A small three-rotor aircraft lands on this part, which sits beneath a front motor; the aircraft has two, so 200 are made a year. It mates with the underside of a 3 mm thick arm, 44 mm above the ground, whose end is a round pad of 16.5 mm radius about the motor's axis. The pad has an 8 mm hole in its centre and a 3 mm hole 11.5 mm inward. The motor's four M3 screws, in a cross of 16 and 19 mm at 45° to the arm, come up through this part and the arm, and have heads 5.7 mm across. A hard landing gives 48 N upward at the ground. The motor gets hot, and the aircraft flies over grass in the sun.

The load should reach the arm without bending much on the way, so the toe touches the ground 15.4 to 18.1 mm from the motor's axis, right under the pad's edge. Above it the foot bows outward as a hollow claw, about 35 mm wide and mostly 3 mm thick; the curved section makes it stiff for little mass.

A 4 mm tongue lies under the motor, and a keel 4.4 mm wide and 6 mm deep runs between the screw heads to tie it to the claw. A 7.7 mm pilot and a 2.7 mm peg enter the arm's holes and set the foot's direction. The screws pass 4.5 mm holes for brass limiters, since hot plastic would creep under their clamp.

ASA stands heat and sun. The foot is printed solid on its side, so the layers run along claw and tongue and bending doesn't peel them apart.

The part in CadQuery (millimetres):

```python
"""Foot."""

import math
import cadquery as cq

LIMITER_HOLE = 4.5
LEAD_IN = 0.4  # chamfer on seats and bores
ARM_Z, ARM_T = 44, 3
PAD_R, PAD_RELIEF = 16.5, 8
PEG_AT, PEG_HOLE = 11.5, 3  # clocks the foot
CLAW = [(0, 17.5, 2.5, 18.1), (6, 23, 7.7, 25.3), (14, 26, 12.6, 30.8), (23, 26, 15.8, 33.2), (32, 23.8, 17, 33.5), (39, 21.2, 17.2, 30.4), (45.5, 14.6, 15, 21)]
CLAW_THICK = [2.4, 3, 3, 3, 3.6, 5.4, 3.4]
TONGUE_T, TONGUE_R = 4, 13.5
KEEL_W, KEEL_H, KEEL_REACH = 4.4, 6, 29.5  # rib under the tongue, between the screw heads
PILOT_H, PILOT_PLAY = 1.5, 0.3  # the pilot and the peg that stand in the arm
MOTOR_CROSS = (16, 19)
MOTOR_HOLES = [(MOTOR_CROSS[k % 2] / 2 * math.cos(math.radians(45 + 90 * k)), MOTOR_CROSS[k % 2] / 2 * math.sin(math.radians(45 + 90 * k))) for k in range(4)]


def pilot(x, d):
    """A short boss with a chamfered end, on the tongue at x."""
    return cq.Workplane("XY", origin=(x, 0, ARM_Z)).circle(d / 2).extrude(PILOT_H).faces(">Z").edges().chamfer(LEAD_IN)


def claw_ring(z, edge, half, crown, thick):
    """A level section of the claw: a crescent with round horns."""
    lean = 2 * math.atan2(crown - edge, half)
    inward, onward = cq.Vector(-math.cos(lean), -math.sin(lean), 0), cq.Vector(-math.sin(lean), math.cos(lean), 0)
    out = cq.Vector(edge, half, z)
    horn, back = out + inward * (thick / 2) + onward * 0.7, out + inward * thick
    other = lambda p: cq.Vector(p.x, -p.y, z)
    arcs = [
        (other(out), cq.Vector(crown, 0, z), out),
        (out, horn, back),
        (back, cq.Vector(crown - thick - 0.3, 0, z), other(back)),
        (other(back), other(horn), other(out)),
    ]
    return cq.Wire.assembleEdges([cq.Edge.makeThreePointArc(*arc) for arc in arcs])


claw = cq.Solid.makeLoft([claw_ring(*row, thick) for row, thick in zip(CLAW, CLAW_THICK)])

tongue = (
    cq.Workplane("XY", origin=(0, 0, ARM_Z - TONGUE_T))
    .circle(TONGUE_R)
    .extrude(TONGUE_T)
    .polyline([(0, -TONGUE_R), (17, -TONGUE_R), (21, -8), (23, 0), (21, 8), (17, TONGUE_R), (0, TONGUE_R)])
    .close()
    .extrude(TONGUE_T)
)

keel = (
    cq.Workplane("XZ", origin=(0, 0, ARM_Z - TONGUE_T))
    .polyline([(1 - TONGUE_R, 0), (4, -KEEL_H), (KEEL_REACH, -KEEL_H), (KEEL_REACH - 4, 0)])
    .close()
    .extrude(KEEL_W / 2, both=True)
)

arm = cq.Workplane("XY", origin=(0, 0, ARM_Z)).circle(PAD_R + 0.4).extrude(ARM_T)

foot = (
    cq.Workplane(obj=claw)
    .union(tongue)
    .union(keel)
    .cut(arm)
    .union(pilot(0, PAD_RELIEF - PILOT_PLAY))
    .union(pilot(-PEG_AT, PEG_HOLE - PILOT_PLAY))
    .copyWorkplane(cq.Workplane("XY", origin=(0, 0, ARM_Z)))
    .pushPoints(MOTOR_HOLES)
    .cskHole(LIMITER_HOLE, LIMITER_HOLE + 2 * LEAD_IN, 90, depth=TONGUE_T)
)

result = foot
```
